Two folding propeller blades swing on 8 mm bushes that stand in a motor's bell, 25 mm to each side of the shaft. The part wanted ties the free lower ends of these bushes together, so that they aren't left as cantilevers. An M4 screw passes up through each bush, and the shaft ends in a 5 mm pilot on the centreline. Each blade pulls outward with 590 N at 4,000 rpm, shared between bell and this part; the blades must still fold. Outdoor use; 40,000 a year.

The two pulls are equal and opposite, so a flat strip in tension does the job. I stamp it from 2 mm aluminium 5052-H32, outline and holes in one stroke, which keeps the hole spacing true.

The strip is 64 mm long and 14 mm wide with rounded ends. Two 4.2 mm holes take the screws, and a 5.1 mm hole centres it on the shaft's pilot. The narrowest section lies across that centre hole: (14 - 5.1) × 2 = 17.8 mm². Even if the plate took a blade's whole 590 N, the stress would be 33 MPa, far below the alloy's yield.

More width would only get in the way of folding blades. The finish is anodising, since paint would creep under the screw heads and let them lose their clamp.

CAD program (OpenSCAD, mm):

```openscad
// Hub plate.

$fn = 96;

PILOT_D = 5;
PIVOT_R = 25;
BUSH_BORE = 4.2;
HUB_PLATE = 2;

HUB_LENGTH = 2 * PIVOT_R + 14;
HUB_WIDTH = 14;
CORNER_R = 6.5;
HUB_HOLES = [[PIVOT_R, 0, BUSH_BORE], [-PIVOT_R, 0, BUSH_BORE], [0, 0, PILOT_D + 0.1]];

eps = 0.01;

module centred(length, width, r) {
    offset(r = r)
        square([length - 2 * r, width - 2 * r], center = true);
}

difference() {
    linear_extrude(HUB_PLATE)
        centred(HUB_LENGTH, HUB_WIDTH, CORNER_R);

    for (hole = HUB_HOLES)
        translate([hole[0], hole[1], -eps])
            cylinder(d = hole[2], h = HUB_PLATE + 2 * eps);
}
```
